- Wanted: the fixed part of a switch handle, outside a cabinet door. It bears the turning driver and carries the legend plate. IP65; 10,000 a year.
- Datum: driver's axis and door's outer face, z = 0, outward positive.
- Door: sheet 2 to 4 mm, hole 40, four 4 mm holes on a 68 mm square. A backing plate 3 thick lies behind it, with holes to match.
- Gasket: 89.5 square, 3 thick; it must end up at 2, however hard the frame is tightened.
- Driver: flange 42.2 across, z 2.4 to 4.9; journal 38.2 to z 10; then a 35 mm seat with an O-ring 35 × 2 at z 11.5, to be squeezed by about 13%.
- Legend plate: 88.5 square, back at z 15.5. Two hooks 5 wide at x ±25; their barbs face the axis and catch at z 6.
- Load: 200 N at the lever's end, 87 from the axis, straight out or round its swing.

A bearing, four screw bosses and catches in one hollow piece suit injection moulding; PA6-GF30 is stiff enough for the bearing. The frame is 90 mm square with 2.5 mm walls, open to the back.

- **Gasket stop:** four studs, 7 mm across, stand 2 mm proud of the back and meet the door. Tightening harder cannot crush the foam further.
- **Screws:** a straight pull at the lever's end tips the frame about its upper studs. Each lower screw then holds 200 × (87 + 34)/(2 × 68) = 178 N. Screws 16 mm long bite 9 to 11 mm, depending on the sheet. Their holes are blind, so no water follows them.
- **Bearing:** the bore narrows from 38.55 to 38.4 mm by its draft, and gives the O-ring its 13% squeeze. A 0.5 mm chamfer leads the ring in. The step behind the bore stops the driver's flange.
- **Legend plate:** two slots pass its hooks, and catches beside the bearing hold the barbs.

CAD program (CadQuery, mm):

```python
"""Door frame. Here z = 0 is the legend plate's front face, 17 outside the door's outer face."""

import math

import cadquery as cq

DRAFT, WALL = 0.5, 2.5
FRAME = 90
FRAME_D = 15
LEGEND_T = 1.5
SQUEEZED = 2
STUD_D = 7
DOOR_HOLES = 68
DRIVER_D = 38.2
SEAL_D = 35
SNAP_X, SNAP_Z = 25, -11
CENTRE = [(0, 0)]
SLOPE = math.tan(math.radians(DRAFT))


def level(z):
    """A workplane at height z."""
    return cq.Workplane("XY", origin=(0, 0, z))


def rounded(size, r):
    """A square with rounded corners."""
    return cq.Sketch().rect(size, size).vertices().fillet(r)


def rounds(places, d, z0, z1):
    """Drafted bosses or cored holes, d across at z0."""
    height = abs(z1 - z0)
    cone = cq.Solid.makeCone(
        d / 2, d / 2 - height * SLOPE, height, cq.Vector(0, 0, 0), cq.Vector(0, 0, z1 - z0)
    )
    return level(z0).pushPoints(places).eachpoint(lambda loc: cone.moved(loc), True)


DOOR_SCREWS = [(x * DOOR_HOLES / 2, y * DOOR_HOLES / 2) for x in (-1, 1) for y in (-1, 1)]

back, under = -FRAME_D, -LEGEND_T - WALL
depth = under - back

frame = level(back).placeSketch(rounded(FRAME, 3.5)).extrude(-LEGEND_T - back, taper=DRAFT)
frame = frame.cut(level(back).placeSketch(rounded(FRAME - 2 * WALL, 1.5)).extrude(depth, taper=DRAFT))

# Bearing, ribs, bosses and catches for the legend plate
frame = (
    frame
    .union(level(under).rect(1.6, FRAME - WALL).extrude(-depth, taper=DRAFT))
    .union(rounds(CENTRE, DRIVER_D + 8, under, back))
    .union(rounds(DOOR_SCREWS, 10.6, under, back))
    .union(rounds(DOOR_SCREWS, STUD_D, back, back - SQUEEZED))  # studs bear on the door and limit the gasket's squeeze
    .union(
        level(under)
        .pushPoints([(-SNAP_X + 1.6, 0), (SNAP_X - 1.6, 0)])
        .rect(3, 4)
        .extrude(SNAP_Z - under, taper=DRAFT)
    )
    .cut(rounds(CENTRE, DRIVER_D + 4.5, back, back + 3))
)

mouth = (DRIVER_D + 0.35) / 2
bore = (
    cq.Workplane("XZ")
    .moveTo(0, back + 3)
    .lineTo(mouth + 0.5, back + 3)
    .lineTo(mouth - 0.5 * SLOPE, back + 3.5)  # lead-in for the O-ring
    .lineTo(mouth - (depth - 3) * SLOPE, under)
    .lineTo(0, under)
    .close()
    .revolve(360, (0, 0), (0, 1))
)

frame = (
    frame
    .cut(bore)
    .cut(level(under).circle((SEAL_D + 0.25) / 2).extrude(-under))
    .cut(rounds(DOOR_SCREWS, 2.9, back - SQUEEZED, under + 1))
    .cut(
        level(-LEGEND_T)
        .pushPoints([(-SNAP_X - 1.1, 0), (SNAP_X + 1.1, 0)])
        .rect(2.4, 5.5)
        .extrude(-WALL, taper=DRAFT)
    )
)

result = frame
```
